- The standing part of a drone's rotor motor, hung under a plastic pod. It carries coils and bearings, and gives off the controller's heat.
- Datum: motor axis, underside of the pod; measured downward, in mm.
- The pod's floor is 3 thick, with a 21.3 hole and M3 screws from above at ±9.5, ±9.5. The controller's aluminium heat spreader lies on the floor, and its 15.9 plug comes through to 0.4 down. Silicone of 3.5 W/mK is poured between spreader and pilot.
- Coils: 22 bore, 60 outside, core from 9 to 18 down.
- Shaft: 8 mm, with its top end 1 down and a collar at 21 that pushes upward. Bearings are 8 x 16 x 5.
- The turning bell is 68.6 across, and its rim starts 4.6 down.
- Three 1.8 wires pass from pod to coils, 15 to 20 from the axis, toward -X.
- The pod's foot is 44 wide, with corners of 17 radius, and reaches 25 toward -X and at most 33 toward +X.
- Thrust 42 N up; torque 1.5 N m at peak; 4,200 rpm; 5 W from the pod.
- Rain and dust.
- 400 a year.

Nearly everything is round and must run true, so the base is turned from 6061 bar; only slots and screw holes are milled.

A tube 22 mm outside holds the coils, and both bearings sit in its bore, as far apart as the shaft allows. The lower one is pressed in against a shoulder, because the shaft's collar pushes it upward with the full 42 N, to which the upper one's spring adds 20 N. The upper one slides, on a 0.5 mm wave spring, which takes out the play of both.

Above, a 35 mm hub seats the coils and gives the M3 screws 9 mm of metal. At 13.4 mm from the axis, 1.5 N m puts only 28 N sideways on each. A 21 mm pilot enters the pod but ends 0.6 mm short of the floor's upper face, so the screws clamp the floor. Silicone fills that gap: through its 110 mm², the pod's 5 W cost about 8 °C.

The flange is 69 mm across and 4 mm thick. It covers the bell's rim with a gap of 0.6 mm. Six curved slots let cooling air through, so coils and bearings must bear rain and dust themselves. A seventh slot passes the wires.

The part in CadQuery (millimetres):

```python
"""Motor base. Z points up along the motor's axis; the pod's underside lies at Z = -24."""

import math
import cadquery as cq

BEARING_PRESS = 0.012
BEARING_SLIP = 0.012
POD_FOOT = -24
POD_FLOOR = -21
MOTOR_D, MOTOR_SCREW, FLANGE_Z = 69, 9.5, -28
MOTOR_PILOT, PHASE_WAY, PHASE_WAY_WIDE = 21, (-14.6, -19.6), 6.4
PILOT_GAP = 0.6
STATOR_TOP = -33
STATOR_BORE = 22
MOTOR_BEARINGS, MOTOR_BEARING, PRELOAD = (-30, -45), (8, 16, 5), 0.5


def polar(r, degrees, about=(0, 0)):
    return (about[0] + r * math.cos(math.radians(degrees)), about[1] + r * math.sin(math.radians(degrees)))


def sector(r0, r1, middle, width, z0, z1):
    """Part of a ring, by its middle and width in degrees."""
    a, b = middle - width / 2, middle + width / 2
    mean, end = (r0 + r1) / 2, (r1 - r0) / 2
    return (
        cq.Workplane("XY", origin=(0, 0, z0))
        .moveTo(*polar(r0, a))
        .threePointArc(polar(r0, middle), polar(r0, b))
        .threePointArc(polar(end, b + 90, polar(mean, b)), polar(r1, b))
        .threePointArc(polar(r1, middle), polar(r1, a))
        .threePointArc(polar(end, a - 90, polar(mean, a)), polar(r0, a))
        .close()
        .extrude(z1 - z0)
    )


def make_motor_base():
    """The lower bearing is pressed in and takes the thrust; the upper one slides, on its preload spring."""
    (upper, lower), (_, outside, wide) = MOTOR_BEARINGS, MOTOR_BEARING
    seat, slip, pilot, top = (outside - BEARING_PRESS) / 2, (outside + BEARING_SLIP) / 2, MOTOR_PILOT / 2, POD_FLOOR - PILOT_GAP
    profile = [
        (slip + 0.3, top), (pilot - 0.3, top), (pilot, top - 0.3), (pilot, POD_FOOT),
        (MOTOR_D / 2 - 1, POD_FOOT), (MOTOR_D / 2, POD_FOOT - 1), (MOTOR_D / 2, FLANGE_Z), (17.5, FLANGE_Z),
        (17.5, STATOR_TOP), (STATOR_BORE / 2 - 0.02, STATOR_TOP), (STATOR_BORE / 2 - 0.02, lower + 0.5), (STATOR_BORE / 2 - 0.52, lower),
        (seat + 0.3, lower), (seat, lower + 0.3), (seat, lower + wide),
        (outside / 2 - 1, lower + wide), (outside / 2 - 1, upper - PRELOAD), (slip, upper - PRELOAD), (slip, top - 0.3),
    ]
    base = cq.Workplane("XZ").polyline(profile).close().revolve(360, (0, 0, 0), (0, 1, 0))

    for middle in (67.5, 112.5, 157.5, 202.5, 247.5, 292.5):
        base = base.cut(sector(25, 31, middle, 28, FLANGE_Z, POD_FOOT))

    stator_face = cq.Workplane("XY", origin=(0, 0, STATOR_TOP))
    screws = stator_face.rarray(2 * MOTOR_SCREW, 2 * MOTOR_SCREW, 2, 2).circle(3 / 2).extrude(POD_FOOT - STATOR_TOP)
    # from the pod to the coils
    phase_way = (
        cq.Workplane("XY", origin=(0, 0, STATOR_TOP))
        .center(sum(PHASE_WAY) / 2, 0)
        .slot2D(PHASE_WAY[0] - PHASE_WAY[1] + PHASE_WAY_WIDE, PHASE_WAY_WIDE)
        .extrude(POD_FOOT - STATOR_TOP)
    )
    return base.cut(screws).cut(phase_way)


result = make_motor_base()
```
